The front outer corner of each fin on our underwater robot gets knocked against boats and quays. Please design a guard for it that also stands up from the fin, 30 to 45 mm high, as a short fence against water spilling round the corner.

The fin is plastic sheet, 4 mm thick. From the corner its outer edge runs straight for 33 mm and then turns inward. Two 3.4 mm holes go through the sheet 8 mm in from that edge, 7.5 and 22.5 mm behind the corner.

The same part should fit the left and the right fin, twenty a year in all. Reckon with 60 N on the corner, half the robot's weight, when it is set down carelessly. It is used in sea water and sunlight.

To guard the edge, the part has to wrap round it. I give it a slot 4.2 mm high that slides over the 4 mm sheet, with a 2.8 mm jaw below, a foot above and 2.3 mm of nylon outside the edge.

The foot is 30 mm long, which fits the 33 mm straight run, and 20 mm wide. From there the fence tapers to 7 × 12 mm at 38 mm above the fin. The thick root takes a knock on the tip, and the taper saves material.

Two 2.9 mm tapping screws come up through the jaw and the fin into blind pilots 7 mm deep, so the top stays smooth.

The shape is symmetrical fore and aft, so one part serves both fins. Twenty a year don't justify a mould, and sintered PA12 is tough enough for the knocks.

The part in CadQuery (millimetres):

```python
"""Outer corner plate."""

import cadquery as cq

SIDES = (1, -1)  # the two ways along the fin's edge from the foot's middle
CLEAR = {2: 2.4, 2.5: 2.9, 3: 3.4, 4: 4.5, 5: 5.5, 6: 6.6, 10: 10.2}
TAPPING_PILOT = 2.3  # for 2.9 tapping screws

FIN_T = 4
JAW_T = 3
OUTER_PLATE = (20, 30, 7, 12, 38, 3.5)
PLATE_SCREWS = lambda size: [(-size[0] / 2 + 2, s * size[1] / 4) for s in SIDES]


def corner_plate(size):
    """Origin: on the fin's top, at its edge, at the middle of the foot's length, 15 behind the fin's corner; x leads off the fin."""
    width, length, tip_w, tip_l, height, tip_in = size
    lip = 2.5
    foot = (
        cq.Sketch().rect(width, length).vertices().fillet(1.5)
        .moved(cq.Location(cq.Vector(lip - width / 2, 0, 3)))
    )
    tip = (
        cq.Sketch().rect(tip_w, tip_l).vertices().fillet(0.8)
        .moved(cq.Location(cq.Vector(lip - tip_in, 0, height)))
    )
    horn = cq.Workplane("XY").placeSketch(foot, tip).loft()
    base = cq.Workplane("XY").placeSketch(foot).extrude(-3 - FIN_T - JAW_T)
    slot = (
        cq.Workplane("XY", origin=(-width, -length, -FIN_T - 0.2))
        .box(width + 0.2, 2 * length, FIN_T + 0.2, centered=False)
    )
    clearance = (
        cq.Workplane("XY", origin=(0, 0, -FIN_T - JAW_T))
        .pushPoints(PLATE_SCREWS(size))
        .circle(CLEAR[3] / 2)
        .extrude(JAW_T)
    )
    pilots = (
        cq.Workplane("XY")
        .pushPoints(PLATE_SCREWS(size))
        .circle(TAPPING_PILOT / 2)
        .extrude(7)
    )
    return horn.union(base).cut(slot).cut(clearance).cut(pilots)


result = corner_plate(OUTER_PLATE)
```
